In an incubator shaker, three crank pins on a 90 mm radius swing this part round a circle of 9.5 mm radius at up to 400 rpm, and it carries the platform. Measured down from its upper face, the pins' 6204 bearings (47 mm outside, 14 mm wide) lie from 7 to 21 mm, each held to its pin by a 24 mm washer and a screw that stand 5.3 mm above it; the cranks' webs turn 27 mm down, and a fixed wall of 140 mm radius surrounds the drive. Four M6 screws on a 50.8 mm square about the centre hold a 1 mm cover and the platform, 17 kg with its load, which pull sideways with 280 N; the part reaches 80 °C while the cranks' cast-iron housing stays near 40 °C, and 400 are made a year.

Three cranks bind unless the bearing patterns above and below agree, cold and hot. In cast iron, like the housing, this pattern grows 90 × 11e-6 × 40 = 0.04 mm more than the housing's, which play in the bearings has to take; that is to be tested hot. Aluminium would give about 0.10 mm.

The casting is a three-cornered plate 10 mm thick with three 64 mm bosses, 25 mm high in all. Its corners reach 126 mm from the centre; with the 9.5 mm orbit they stay inside the wall. Draft is 2°, and fillets at the bosses are 2.5 mm.

All three seats are bored in one set-up, to a position zone of 0.03 mm. Each bearing rests against a shoulder round a 40 mm throat, which leaves room for the washer and a hexagon key. A circlip holds it from below, and a 30° lead-in helps it in.

The plate's 10 mm gives the M6 threads more than one and a half diameters.

The part in FreeCAD (millimetres):

```python
"""Carrier. It is fitted with its bosses down."""

import FreeCAD as App
import Part
from FreeCAD import Vector
from math import cos, radians, sin, tan

SIDES = (-1, 1)
CRANK_R = 90
CRANKS = [Vector(CRANK_R * sin(radians(a)), -CRANK_R * cos(radians(a)), 0) for a in (0, 120, 240)]  # the first is driven
RING_OD = 47
RING_W = 14
BEARING_SEAT, LEAD_IN = RING_OD - 0.02, (1, 30)  # N7: the load runs round the outer rings; depth and angle of the seats' mouths
BORE_CLIP = (49.5, 1.85, 1.75)
SLEEVE_D = 64
THROAT = 40
DRAFT = 2
CARRIER_T, CARRIER_PLATE, CARRIER_R, CARRIER_LIP = 25, 10, 36, 4
GRID = 50.8
CENTRE_HOLES = [Vector(s * GRID / 2, u * GRID / 2, 0) for s in SIDES for u in SIDES]


def rod(d, z, points):
    """Upright cylinders between two heights."""
    return [Part.makeCylinder(d / 2, abs(z[1] - z[0]), p + Vector(0, 0, min(z))) for p in points]


def bearing_seats(body, floor, clip, mouth):
    """Three bores, each with a shoulder, a circlip groove and a lead-in."""
    r, (deep, angle) = BEARING_SEAT / 2, LEAD_IN
    body = body.cut(rod(THROAT, (0, mouth), CRANKS))
    body = body.cut(rod(BEARING_SEAT, (floor, mouth), CRANKS))
    body = body.cut(rod(BORE_CLIP[0], (clip, clip + BORE_CLIP[1]), CRANKS))
    return body.cut([Part.makeCone(r, r + deep * tan(radians(angle)), deep, p + Vector(0, 0, mouth - deep))
                     for p in CRANKS])


def plate_outline(r, z):
    """The triangle of the cranks, grown by r with round corners, at height z."""
    corners = [p + Vector(0, 0, z) for p in CRANKS]
    return Part.Face(Part.makePolygon(corners + corners[:1])).makeOffset2D(r).OuterWire


def carrier_casting(stock=0):
    """A three-cornered plate with three bosses, drafted, with stock on its back and on the bosses."""
    foot_r = CARRIER_R + (CARRIER_PLATE + stock) * tan(radians(DRAFT))
    plate = Part.makeLoft([plate_outline(foot_r, -stock), plate_outline(CARRIER_R, CARRIER_PLATE)], True, True)
    high = CARRIER_T - CARRIER_PLATE + stock
    bosses = [Part.makeCone(SLEEVE_D / 2 + high * tan(radians(DRAFT)), SLEEVE_D / 2, high,
                            p + Vector(0, 0, CARRIER_PLATE)) for p in CRANKS]
    casting = plate.multiFuse(bosses).removeSplitter()
    # the full circles where the bosses meet the plate
    roots = [e for e in casting.Edges
             if len(e.Vertexes) == 1 and abs(e.CenterOfMass.z - CARRIER_PLATE) < 0.001]
    return casting.makeFillet(2.5, roots)


part = carrier_casting()
part = bearing_seats(part, CARRIER_T - CARRIER_LIP - RING_W, CARRIER_T - CARRIER_LIP, CARRIER_T)
part = part.cut(rod(6, (0, CARRIER_PLATE), CENTRE_HOLES))

result = part.removeSplitter()
Part.show(result)
```
